At the intake of a cabinet heater's 80 mm fan, one part keeps wires off the impeller, carries the thermostat and holds the fan to the base. Origin: fan axis at the intake face; x across, y away from the fan, z up.

- Fan: bore 76 mm, 3.5 mm screws at x and z ±35.75.
- Base: seats at z -52.9, 2.9 mm screws from below at x ±24, y 3.75.
- Thermostat: a live, open-bottomed case. Floor needed at z 27.5, within 81.2 mm width and y 27.5; 2.9 mm screws at x -11.5 and 25.5, y 24.3. Its dial must line up with the cover.
- Leads, 1.9 and 2.2 mm: three descend at -x, one at +x; two cross below the intake; four come from under the fan at x 0, z -48.5. Two bundles need tying at x ±33, y 20.

Air: -45 to +70 °C. Yearly need: 20,000.

One moulding does all three jobs, so few joints lie between the base and the dial. PBT-GF30 V0 insulates the live thermostat and takes up little moisture, which keeps the dial in line.

The 2 mm plate has five rings, 4.4 mm apart. They hold off a lead that sags across them, and the channels lead the wires round the bore.

The shelf is 81 mm wide and closes the case from below. Side walls run out under it as gussets. 

The same walls form a lead channel on each side, 2 mm wide and 7.5 deep, with a short cross channel below the intake. Catches narrow the mouths to 1.6 mm, so leads press in and stay. Windows through the plate behind the catches let the mould form them without slides.

Two feet take the base screws. Between them, a 5 mm keyhole, open below, holds the four leads. Two grooved fingers take the ties.

CAD program (FreeCAD, mm):

```python
"""Fan guard. The axes point as in the brief, but the brief's origin, on the fan axis at the intake face, lies here at (0, 93, 58.5)."""

import FreeCAD as App
import Part
from FreeCAD import Vector
from math import radians, sqrt, tan

WIDTH = 100
LENGTH = 160
WALL = 2.5
PLAY = 0.2
WALL_R, THIN_WALL_R = 1.2, 1  # inside corners of the 2.5 and the 2 mm walls
DRAFT = 0.5
SHUT_OFF = 3
DIAL_X = 19.5
DIAL_Y = 107
CLEAR = 3.4
PILOT = 2.55
BOSS_D = 7
DUCT_FLOOR = 8.5
DUCT_Y = 6.7
AXIS_Z = 58.5
CORE_SCREWS = [(-16, 48.5), (16, 48.5)]
FAN_Y = 55
FAN_SIZE = 80
FAN_DEPTH = 38
FAN_PITCH = 71.5
FAN_BORE = 76
LUG_W = 7.5
FAN_BACK = FAN_Y + FAN_DEPTH
CORE_SEAT = DUCT_FLOOR - (CORE_SCREWS[0][1] - DUCT_Y) * tan(radians(DRAFT))
FAN_HOLES = [(i * FAN_PITCH / 2, AXIS_Z + k * FAN_PITCH / 2) for i in (-1, 1) for k in (-1, 1)]
GUARD_W, GUARD_T, RINGS, RING_PITCH, RING_W, SPOKE_W = 91, 2, 5, 6, 1.6, 2.4
SHELF_W, SHELF_T, SHELF_Z, GUSSET_Z = 81, 2.5, 86, 62
CHANNEL_W, CHANNEL_DEPTH, CHANNEL_R, CHANNEL_ZS = 2, 7.5, 0.9, (36, 72)
GUARD_SCREWS = [(side * 24, FAN_BACK + LUG_W / 2) for side in (-1, 1)]
GUARD_Y = FAN_BACK + GUARD_T
CHANNEL_X, CHANNEL_Y = (SHELF_W + CHANNEL_W) / 2, GUARD_Y + CHANNEL_DEPTH
CARRIER = (90, 24)
CARRIER_AT = (-DIAL_X, 3.5)
CARRIER_T = 2
CARRIER_SCREWS = [(-31, 10.3), (6, 10.3)]
THROAT = 1.6
LEAD_IN = 15
TRUNK_D, TRUNK_Z, CROSS_L, CROSS_Z = 5, 10, 12, 17  # between the guard's feet
CATCH_L = 4
CATCH_T = 1.3
CATCH_WINDOW = (3.1, 6)
CATCH_ZS = (57, 43)
FINGER_X = 33
FINGER_W = 5
FINGER_Z = 8.8
TIE_Y = 113
TIE_GROOVE = (3, 1)


def run(height, angle):
    return height * tan(radians(angle))


def pair(x, y):
    return [(-x, y), (x, y)]


def rounded(size, r, centre):
    """The outline of a rounded rectangle, upright and square to y."""
    w, h = size[0] / 2 - r, size[1] / 2 - r
    corners = [(w, h, 0), (-w, h, 90), (-w, -h, 180), (w, -h, 270)]
    arcs = [Part.makeCircle(r, Vector(x, y, 0), Vector(0, 0, 1), a, a + 90) for x, y, a in corners]
    edges = []
    for i, arc in enumerate(arcs):
        edges += [Part.makeLine(arcs[i - 1].Vertexes[-1].Point, arc.Vertexes[0].Point), arc]
    wire = Part.Wire(edges)
    wire.Placement = App.Placement(centre, App.Rotation(Vector(1, 0, 0), 90))
    return wire


def pad(size, start, end, at=((0, 0),), draft=0, r=0):
    """Bosses or pockets along y, narrowing by their draft from start to end. size: two sides; r: the radius of their corners."""
    w, h = size[0] / 2, size[1] / 2
    inset = run(abs(end - start), draft)
    (y1, t1), (y2, t2) = sorted([(start, 0), (end, inset)])
    pads = []
    for u, v in at:
        if r:
            foot = rounded(size, r, Vector(u, start, v))
            head = rounded((size[0] - 2 * inset, size[1] - 2 * inset), r - inset, Vector(u, end, v))
            pads.append(Part.makeLoft([foot, head], True, True))
        else:
            pads.append(Part.makeWedge(
                u - w + t1, y1, v - h + t1, v - h + t2, u - w + t2,
                u + w - t1, y2, v + h - t1, v + h - t2, u + w - t2))
    return pads


def across(profile, width, xs=(0,)):
    """A (y, z) profile, extruded to a width about each x."""
    solids = []
    for x in xs:
        points = [Vector(x - width / 2, y, z) for y, z in profile]
        solids.append(Part.Face(Part.makePolygon(points + points[:1])).extrude(Vector(width, 0, 0)))
    return solids


def cylinder(d, start, end, x, z):
    return Part.makeCylinder(d / 2, end - start, Vector(x, start, z), Vector(0, 1, 0))


def keyhole(d, length):
    """A round seat for leads, which are pressed in one by one through a flared throat along z."""
    mouth = THROAT / 2 + run(length - d / 2, LEAD_IN)
    neck = sqrt((d / 2) ** 2 - (THROAT / 2) ** 2)
    side = [(THROAT / 2, -neck), (THROAT / 2, -d / 2), (mouth, -length)]
    points = [Vector(-x, 0, z) for x, z in side] + [Vector(x, 0, z) for x, z in reversed(side)]
    arc = Part.Arc(points[-1], Vector(0, 0, d / 2), points[0]).toShape()
    return Part.Face(Part.Wire([arc] + Part.makePolygon(points).Edges))


def guard_pilots():
    height = AXIS_Z - FAN_SIZE / 2 - 1 - seat
    return [Part.makeCone(PILOT / 2, PILOT / 2 - run(height, DRAFT), height, Vector(x, y, seat)) for x, y in GUARD_SCREWS]


def tie_grooves():
    w, depth = TIE_GROOVE[0] / 2, TIE_GROOVE[1]
    v = w - run(depth, SHUT_OFF)
    profile = [(TIE_Y - w, seat), (TIE_Y + w, seat), (TIE_Y + v, seat + depth), (TIE_Y - v, seat + depth)]
    return across(profile, 2 * FINGER_W, (-FINGER_X, FINGER_X))


def at_catches(size, start, end, **more):
    """A pad at each catch: two on each upright channel, and one, turned, on the cross channel."""
    upright = pad(size, start, end, [p for z in CATCH_ZS for p in pair(CHANNEL_X, z)], **more)
    return upright + pad(size[::-1], start, end, [(0, CROSS_Z)], **more)


def catch_windows():
    return at_catches(CATCH_WINDOW, FAN_BACK, CHANNEL_Y - CATCH_T, draft=SHUT_OFF, r=CHANNEL_R)


seat, top, under = CORE_SEAT - WALL, AXIS_Z - FAN_SIZE / 2 + GUARD_T, SHELF_Z - SHELF_T
edge, (low, high) = DIAL_Y + CARRIER_AT[1] + CARRIER[1] / 2 - CARRIER_T - PLAY, CHANNEL_ZS

# Air openings: the spokes are cut square, then turned
back, front = FAN_BACK, GUARD_Y + WALL_R
openings = cylinder(FAN_BORE, back, front, 0, AXIS_Z)
for k in range(1, RINGS + 1):
    d = FAN_BORE - 2 * k * RING_PITCH
    openings = openings.cut(cylinder(d + 2 * RING_W, back, front, 0, AXIS_Z))
    openings = openings.fuse(cylinder(d, back, front, 0, AXIS_Z))
for spoke in ((FAN_SIZE, SPOKE_W), (SPOKE_W, FAN_SIZE)):
    openings = openings.cut(pad(spoke, back, front, [(0, AXIS_Z)])[0])
openings = openings.rotated(Vector(0, 0, AXIS_Z), Vector(0, 1, 0), 45)
openings = openings.cut(pad((FAN_SIZE, SHELF_T + 2 * WALL_R), back, front, [(0, SHELF_Z - SHELF_T / 2)])[0])  # the shelf's root

plate = Part.Face(rounded((GUARD_W, FAN_SIZE), 4, Vector(0, FAN_BACK, AXIS_Z))).extrude(Vector(0, GUARD_T, 0))

# Shelf, and channels that grip the leads; their inner walls run out as gussets under it
shelf = pad((SHELF_W, SHELF_Z - low), GUARD_Y, edge, [(0, (SHELF_Z + low) / 2)], DRAFT)[0]
shelf = shelf.cut(pad((SHELF_W - 2 * GUARD_T, under), GUARD_Y, edge, [(0, under / 2)], -DRAFT)[0])
inside = [e for e in shelf.Edges if e.BoundBox.YLength > 1 and under < e.CenterOfMass.z < under + 1]
shelf = shelf.makeFillet(THIN_WALL_R, inside)
outside = [e for e in shelf.Edges if e.BoundBox.YLength > 1 and e.CenterOfMass.z > SHELF_Z - 1]
shelf = shelf.makeFillet(THIN_WALL_R + GUARD_T, outside)
shelf = shelf.cut(across([(CHANNEL_Y, 0), (CHANNEL_Y, GUSSET_Z), (edge, under - THIN_WALL_R), (edge, 0)], WIDTH)[0])
parts = [shelf]
parts += pad((GUARD_T, high - low), GUARD_Y, CHANNEL_Y, pair(CHANNEL_X + (CHANNEL_W + GUARD_T) / 2, (high + low) / 2), DRAFT)

# Feet, and their web with the cross channel and two fingers, to which the splices are tied
web_w = 2 * (FINGER_X + GUARD_T) + FINGER_W
parts += pad((BOSS_D, top), FAN_BACK + GUARD_T, FAN_BACK + LUG_W, [(x, top / 2) for x, _ in GUARD_SCREWS], DRAFT)
parts += pad((web_w, top), FAN_BACK, GUARD_Y, [(0, top / 2)])
parts += pad((CROSS_L, GUARD_T), GUARD_Y, CHANNEL_Y, [(0, CROSS_Z + k * (CHANNEL_W + GUARD_T) / 2) for k in (-1, 1)], DRAFT)
parts += pad((FINGER_W, FINGER_Z), GUARD_Y, TIE_Y + TIE_GROOVE[0] / 2 + GUARD_T, pair(FINGER_X, FINGER_Z / 2), DRAFT)
guard = plate.multiFuse(parts).removeSplitter()

# Roots of all that stands on the plate, air openings, screw holes, slots for the thermostat's screws
roots = []
for e in guard.Edges:
    c = e.CenterOfMass
    half = (GUARD_W if c.z > low - 1 else web_w) / 2  # of the plate or the web, whose outlines stay sharp
    if abs(c.y - GUARD_Y) < 0.1 and 0.1 < c.z < SHELF_Z + 1 and abs(c.x) < half - 0.5:
        roots.append(e)
guard = guard.makeFillet(CHANNEL_R, roots)
guard = guard.cut(openings)
guard = guard.cut([cylinder(3.8, FAN_BACK, GUARD_Y, x, z) for x, z in FAN_HOLES])
for x, y in CARRIER_SCREWS:
    slot = pad((CLEAR - PLAY, BOSS_D), edge, DIAL_Y + y - (CLEAR - PLAY) / 2, [(DIAL_X + x, SHELF_Z)], DRAFT)[0]
    guard = guard.cut(slot)

# Catches that shut the leads in the channels, and the seat of the four that come from under the fan
guard = guard.multiFuse(at_catches((CHANNEL_W + GUARD_T, CATCH_L), CHANNEL_Y, CHANNEL_Y - CATCH_T)).removeSplitter()
guard = guard.cut(at_catches((THROAT + 2 * run(CATCH_T, LEAD_IN), CATCH_L + 1), CHANNEL_Y, CHANNEL_Y - CATCH_T, draft=LEAD_IN))
guard = guard.cut(catch_windows())
trunk = keyhole(TRUNK_D, TRUNK_Z).extrude(Vector(0, GUARD_T, 0))
guard = guard.cut(trunk.translated(Vector(0, FAN_BACK, TRUNK_Z)))
guard = guard.cut(Part.makeBox(WIDTH, LENGTH, LENGTH, Vector(-WIDTH / 2, 0, seat - LENGTH)))
guard = guard.cut(guard_pilots())
guard = guard.cut(tie_grooves())

result = guard.removeSplitter()
Part.show(result)
```
